- Does not turn; presses on the back of a rotating valve disc in an oil motor and feeds it oil. It must stay closed whichever port is under pressure, up to 230 bar.
- Datum: the disc's back, z rearward. The disc is 64 mm across, with six 6 mm holes at 21.2 mm radius.
- Housing bores: 64 mm to z = 8, 48.5 to 26.5, 27.5 to 33.5, then a 25.4 seat for the spring to 34.1.
- Port A's oil surrounds the disc's rim. Port B's enters the 48.5 bore at z = 14 to 26. The end of the 27.5 bore is at case pressure, fed along the axis.
- O-rings 45 x 2 and 24 x 2 slide in the two smaller bores.
- A disc spring, 1.1 mm high when fitted, pushes from z = 34.1 with 540 N.
- A 5 mm pin at 29.4 mm radius reaches forward to z = 2.
- A loose 14 mm stop, with a 6 mm hole through it, stands 10 mm deep in the centre.
- 8,000 a year.

The areas decide this part. A ring groove, 36 to 48.5 mm across, feeds the disc between two raised lands, which reach in to 32 mm and out to 52.5 mm. Taken to the middle of the lands, port B's oil opens the joint over 1,095 mm² but closes it over 1,253 mm² behind the step. Port A's oil has about 155 mm² in its favour outside the 48.5 mm bore. Either way some 3 kN holds it shut at 200 bar, and the spring does so at the start.

Twelve 5.5 mm holes from the step carry port B's oil forward into a deeper trough in the groove. The O-ring grooves leave 1.7 mm up to the bores, a squeeze of 15%, so that the plate still slides. A 5.3 mm notch on the pin stops it turning.

I turn it from continuous-cast ductile iron bar, which is dense and runs well on steel. The face is induction-hardened, ground and lapped. A 6 mm hole lets case oil through to the back.

The part in CadQuery (millimetres):

```python
"""Balance plate."""

from math import radians, tan
import cadquery as cq

GLAND_W = 2.6
DRIVE_BORE = 6
RELIEF = 0.5
SLIP = 0.08
BALANCE_D, BALANCE_T, STEP_D, Z_STEP, HUB_D, BALANCE_L = 60, 7, 48.5, 14, 27.5, 33
LAND_IN, RING_IN, RING_OUT, LAND_OUT, RING_DEPTH = 32, 36, 48.5, 52.5, 4
TROUGH_W, TROUGH_DEPTH = 3.2, 7  # in the ring groove's floor, where the feed holes come in
BALANCE_HOLES, BALANCE_HOLE_D, BALANCE_HOLE_R, BALANCE_HOLE_DEPTH = 12, 5.5, 16.8, 9
SLIDING_GLAND, Z_STEP_RING, Z_HUB_RING = 1.7, 11.4, 30  # these O-rings slide, and are squeezed by 15%
BALANCE_GLANDS = [(HUB_D, Z_HUB_RING), (STEP_D, Z_STEP_RING)]
CENTRE_BORE = 14.25
CENTRE_DEPTH = 10
PIN_R = 29.4
NOTCH_W = 5.3
BALANCE_SIDE = [
    (BALANCE_D / 2, RELIEF), (BALANCE_D / 2, BALANCE_T), ((STEP_D - SLIP) / 2, BALANCE_T), ((STEP_D - SLIP) / 2, Z_STEP),
    ((HUB_D - SLIP) / 2, Z_STEP), ((HUB_D - SLIP) / 2, BALANCE_L)]


def turned(points):
    """A half section of (r, z) points, turned about the Z axis."""
    return cq.Workplane("XZ").polyline(points).close().revolve(360, (0, 0, 0), (0, 1, 0))


def band(inner_d, outer_d, z0, z1):
    return cq.Workplane("XY", origin=(0, 0, z0)).circle(outer_d / 2).circle(inner_d / 2).extrude(z1 - z0)


def point_length(d, angle=140):
    return d / 2 / tan(radians(angle / 2))


def drilled(d, depth, angle=140):
    """A blind hole down from z = 0 that ends in the drill's point."""
    return turned([(0, 0), (d / 2, 0), (d / 2, -depth), (0, -depth - point_length(d, angle))])


plate = turned([(0, 0), (LAND_OUT / 2, 0), (LAND_OUT / 2, RELIEF), *BALANCE_SIDE, (0, BALANCE_L)])
plate = plate.cut(band(RING_IN, RING_OUT, 0, RING_DEPTH))
plate = plate.cut(band(RING_IN, RING_IN + 2 * TROUGH_W, 0, TROUGH_DEPTH))
for d, z in BALANCE_GLANDS:
    plate = plate.cut(band(d - 2 * SLIDING_GLAND, d, z - GLAND_W / 2, z + GLAND_W / 2))

plate = (
    plate
    .cut(cq.Workplane("XY").circle(LAND_IN / 2).extrude(RELIEF))
    .cut(cq.Workplane("XY").circle(CENTRE_BORE / 2).extrude(CENTRE_DEPTH))
    .cut(cq.Workplane("XY").circle(DRIVE_BORE / 2).extrude(BALANCE_L))
)

balance_hole = drilled(BALANCE_HOLE_D, BALANCE_HOLE_DEPTH).translate((0, 0, Z_STEP)).val()
plate = plate.cut(
    cq.Workplane("XY")
    .polarArray(BALANCE_HOLE_R, 0, 360, BALANCE_HOLES)
    .eachpoint(lambda loc: balance_hole.moved(loc))
)

notch = cq.Workplane("XY").center(0, -PIN_R - 3).slot2D(6 + NOTCH_W, NOTCH_W, 90).extrude(BALANCE_T)
result = plate.cut(notch)
```
